- The window of an underwater light: a ring round a metal core, through which LEDs shine sideways.
- Datum: the mounting face, z outward.
- The core has a 39.4 mm flange up to z = 2, then a barrel of 31.94 mm to z = 11.8 and 30.94 mm from z = 13 to 16. O-rings of 1 mm cord sit in it at z = 2.6 to 3.9 and 13.9 to 15.2.
- A cable gland screws into the core from the side at z = 9. It has a 5 mm thread and an 8.6 mm sealing flange, which bears on this part 19.4 mm from the axis.
- A lid, 32.6 mm across and 1 mm thick, lies on the core at z = 16 and must hold this part down. Its screw heads stand 1.6 mm higher.
- Sea water at 1.0 MPa, and knocks against piles.
- 500 pieces a year.

It must be clear and carry 1.0 MPa, so I turn it from cast acrylic tube, drill it and polish it.

With 40 mm outside and a 32 mm bore the wall is 4 mm. Hoop stress is 2 x 20² / (20² - 16²) = 5.6 MPa, and about three times that beside the gland's hole, which acrylic bears in compression.

The bore is 32 mm up to z = 12.2 and narrows over a cone to 31 mm. The wide part carries the gland's hole past the outer O-ring without its edge touching the cord, and the cone and a chamfer at the mouth squeeze both cords gently.

Above z = 16 a 33 mm recess takes the lid, which presses on the ledge left round the 31 mm bore. The rim runs on to z = 18.6, level with the screw heads, and its outer edge is rounded by 2.5 mm against knocks.

The gland passes a 5.2 mm hole. A 9 mm flat round it, 0.6 deep, gives the flange a true face to seal on.

CAD program (build123d, mm):

```python
"""Light sleeve."""

import math
from typing import NamedTuple
from build123d import *

def tan(degrees):
    return math.tan(math.radians(degrees))


class Bore(NamedTuple):
    """A drilled hole: its mouth, its way in, the drill and the depth of its full diameter."""
    at: tuple
    along: tuple
    d: float
    depth: float
    thread: float = 0  # major diameter
    thread_depth: float = 0
    pitch: float = 0
    sink: float = 0  # mouth of a 90 degree countersink
    reamed: bool = False
    point: float = 118


LIGHT_D = 40
LIGHT_CORE_D = 31
LIGHT_BASE = 2
LIGHT_CORE_END = 16
LIGHT_END = 18.6
LIGHT_MID = (LIGHT_BASE + LIGHT_CORE_END) / 2
LIGHT_MOUTH_D, LIGHT_STEP = 32, (12.2, 13.4)  # the sleeve is wider up to this cone, so that its gland hole passes clear over the outer O-ring
LIGHT_SLEEVE_OUTSIDE = [(LIGHT_D, LIGHT_BASE), (LIGHT_D, LIGHT_END - 2.5), (LIGHT_D - 5, LIGHT_END, 2.5)]
LIGHT_SLEEVE_BORE = [(LIGHT_MOUTH_D + 0.6, LIGHT_BASE), (LIGHT_MOUTH_D, LIGHT_BASE + 0.5), (LIGHT_MOUTH_D, LIGHT_STEP[0]), (LIGHT_CORE_D, LIGHT_STEP[1]), (LIGHT_CORE_D, LIGHT_CORE_END),
                     (33, LIGHT_CORE_END), (33, LIGHT_END)]
LIGHT_GLAND_SEAT = 19.4  # a flat on the sleeve, under the lead's boot
LIGHT_SLEEVE_HOLES = [Bore((-LIGHT_D / 2, 0, LIGHT_MID), (1, 0, 0), 9, LIGHT_D / 2 - LIGHT_GLAND_SEAT, point=180), Bore((-LIGHT_D / 2, 0, LIGHT_MID), (1, 0, 0), 5.2, 6)]


def outline(points, plane=Plane.XY):
    """A face from its corners (u, v); (u, v, radius) ends an arc, anticlockwise if the radius is positive."""
    with BuildSketch(plane) as sketch:
        with BuildLine():
            for a, b in zip(points, [*points[1:], points[0][:2]]):
                if math.dist(a[:2], b[:2]) > 1e-6:
                    RadiusArc(a[:2], b[:2], -b[2]) if len(b) > 2 else Line(a[:2], b)
        make_face()
    return sketch.sketch


def half(profile, plane=Plane.XZ):
    """The half section between a turned outline and its axis."""
    return outline([(0, profile[0][1]), *((d / 2, *rest) for d, *rest in profile), (0, profile[-1][1])], plane)


def ring(outside, inside, z0, z1):
    """The half section of a plain ring."""
    return outline([(inside / 2, z0), (outside / 2, z0), (outside / 2, z1), (inside / 2, z1)], Plane.XZ)


def cut_grooves(grooves):
    for land, root, z, width in grooves:
        past = land + math.copysign(0.4, land - root)
        revolve(ring(max(past, root), min(past, root), z, z + width), Axis.Z, mode=Mode.SUBTRACT)


def drill(holes):
    """Cuts each hole with its thread, countersink and drill point."""
    tools = []
    for hole in holes:
        mouth = [(hole.sink, 0), (hole.thread or hole.d, (hole.sink - (hole.thread or hole.d)) / 2)] if hole.sink else [(hole.thread or hole.d, 0)]
        thread = [(hole.thread, hole.thread_depth), (hole.d, hole.thread_depth)] if hole.thread else []
        tip = [(hole.d, hole.depth), (0, hole.depth + hole.d / 2 / tan(hole.point / 2))]
        with BuildPart(mode=Mode.PRIVATE) as tool:
            revolve(half(mouth + thread + tip), Axis.Z)
        tools.append(Plane(hole.at, z_dir=hole.along).location * tool.part)
    for tool in tools:
        add(tool, mode=Mode.SUBTRACT)


outside = LIGHT_SLEEVE_OUTSIDE
bore = LIGHT_SLEEVE_BORE
grooves = ()
holes = LIGHT_SLEEVE_HOLES

with BuildPart() as piece:
    revolve(half(outside), Axis.Z)
    if bore:
        revolve(half(bore), Axis.Z, mode=Mode.SUBTRACT)
    cut_grooves(grooves)
    drill(holes)

result = piece.part
```
